A toy drone's camera sits in an open-topped case under the nose, and this part covers it. Datum: case rim z 0, z upward, case front y 0, middle x 0; mm.
- Case: 25 wide, 16.7 deep, corner radius 3.5, walls 1.2. The flat belly lies directly on top of the cover.
- 1.7 screws pass up through the case's ears, through this part and into the belly, at x ±15.4, y 12.5.
- Video board: 21.5×13×0.8, centred at y 8.35, upper face at z -0.7. It hangs from this part on tape, with its chips and a heat sink below.
- Lens barrel: 5.2 across, axis at z -5.3, in a notch of the front wall that is open to the rim, 5.4 wide at the axis and 6.0 at the rim. Behind the wall the barrel stands on a block 6.4 square, with its front at y 1.7. Light and fingers must be kept out above it.
- Total camera mass 4 g; hard landings.
- 100,000 a year.

The cover is clamped between case and belly by the case's own two screws, so it needs only matching ears with 1.9 mm holes. It is an ABS plate 1.2 mm thick with the outline of the case, moulded with all its features on the lower side.

Two pads, 3 x 8.7 mm, reach down 0.7 mm to the video board and give the tape a flat face. They leave no height for the tape itself: with tape 0.1 mm thick the board hangs 0.1 mm lower, which the heat sink, 1.4 mm above the case's floor, allows. A lip near the rear edge stands 0.15 mm inside the case wall. It only stops the cover from sliding backward, so the cover is pushed back against it before the screws go in; the holes are then 0.15 mm out, within the screws' 0.2 mm of play.

A tongue drops into the notch and straddles the lens barrel, 0.1 mm clear of it. It keeps light and fingers out, and the case can still be moulded with a plain open notch. It tapers with the notch, from 5.76 mm wide at the plate to 5.37 mm at its end, which leaves 0.1 mm on each side and also centres the cover. A tongue 5.1 mm wide with a flat end would leave slits of 0.3 to 0.4 mm at its sides, and a corner of 2 mm² on each side of the round barrel. The tips beside the barrel end 1.6 mm above its axis, where they are still 0.5 mm thick. The corners left under them, 0.5 mm² each, are backed by the lens's block.

Between the pads the plate has an opening of 8.5 x 9.5 mm.

The model, in CadQuery:

```python
"""Camera lid. Its tongue reaches into the lens's notch, and its pads bear on the video board.

Drawn in its place on the drone: the case's rim is at z 45.8 and the case's front at y -47.
"""

import math
import cadquery as cq

STOUT_WALL = 1.2
PLAY = 0.15  # between moulded pieces
FLOOR = 47  # underside of the fuselage
CLEAR_D = 1.9
CAMERA_HALF = 12.5
CAMERA_FRONT = -47
CAMERA_REAR = -30.3
CAMERA_R = 3.5
CAMERA_LID_T = 1.2
CAMERA_LID_WINDOW = (8.5, 9.5)  # between its pads
CAMERA_SCREW = (15.4, -34.5)
EYE_Z = 40.5
EYE_D = 5.2
NOTCH_DRAFT = 3  # of the lens's notch in the case
TONGUE_END = 1.6  # above the lens's axis; lower down the tongue's tips would be under 0.5 thick
VIDEO_BOARD, VIDEO_Z = (21.5, 13, 0.8), 44.3


def tan(degrees):
    return math.tan(math.radians(degrees))


def both_sides(x, y):
    return [(x, y), (-x, y)]


def panel(width, length, r):
    """A plate of the lid's thickness in the middle of the lid, with rounded corners."""
    return (
        cq.Workplane("XY", origin=(0, (CAMERA_FRONT + CAMERA_REAR) / 2, CAMERA_RIM))
        .box(width, length, CAMERA_LID_T, centered=(True, True, False))
        .edges("|Z")
        .fillet(r)
    )


CAMERA_RIM = FLOOR - CAMERA_LID_T

ears = (
    cq.Workplane("XY", origin=(0, 0, CAMERA_RIM))
    .pushPoints(both_sides(CAMERA_SCREW[0] - 1, CAMERA_SCREW[1]))
    .slot2D(2 + 4.6, 4.6)
    .extrude(CAMERA_LID_T)
)
screw_holes = (
    cq.Workplane("XY", origin=(0, 0, CAMERA_RIM))
    .pushPoints(both_sides(*CAMERA_SCREW))
    .circle(CLEAR_D / 2)
    .extrude(CAMERA_LID_T)
)
lid = (
    panel(2 * CAMERA_HALF, CAMERA_REAR - CAMERA_FRONT, CAMERA_R)
    .union(ears)
    .cut(screw_holes)
    .cut(panel(*CAMERA_LID_WINDOW, 1.5))
)

# The tongue stays 0.1 clear of the notch's sides and of the lens barrel
tongue_half = EYE_D / 2 + TONGUE_END * tan(NOTCH_DRAFT)
tongue_t = 0.9
tongue_h = CAMERA_RIM - (EYE_Z + TONGUE_END)
more = tongue_h * tan(NOTCH_DRAFT)
tongue = (
    cq.Workplane("XY", origin=(0, CAMERA_FRONT + 0.25 + tongue_t / 2, CAMERA_RIM))
    .rect(2 * (tongue_half + more), tongue_t + 2 * more)
    .workplane(offset=-tongue_h)
    .rect(2 * tongue_half, tongue_t)
    .loft()
)
barrel = (
    cq.Workplane("XZ", origin=(0, CAMERA_FRONT, EYE_Z))
    .circle(EYE_D / 2 + 0.1)
    .extrude(-2 * STOUT_WALL)
)
lid = lid.union(tongue).cut(barrel)

# The rib and the pads hang from the lid towards the video board
board_top = VIDEO_Z + VIDEO_BOARD[2]
rib = cq.Workplane(
    "XY", origin=(0, CAMERA_REAR - 2 * STOUT_WALL - PLAY, board_top + 0.05)
).box(12, STOUT_WALL, CAMERA_RIM - board_top - 0.05, centered=(True, False, False))
pads = (
    cq.Workplane("XY", origin=(0, CAMERA_FRONT + 4, board_top))
    .pushPoints(both_sides(7, 0))
    .box(3, CAMERA_REAR - CAMERA_FRONT - 8, CAMERA_RIM - board_top, centered=(True, False, False))
)

result = lid.union(rib).union(pads)
```
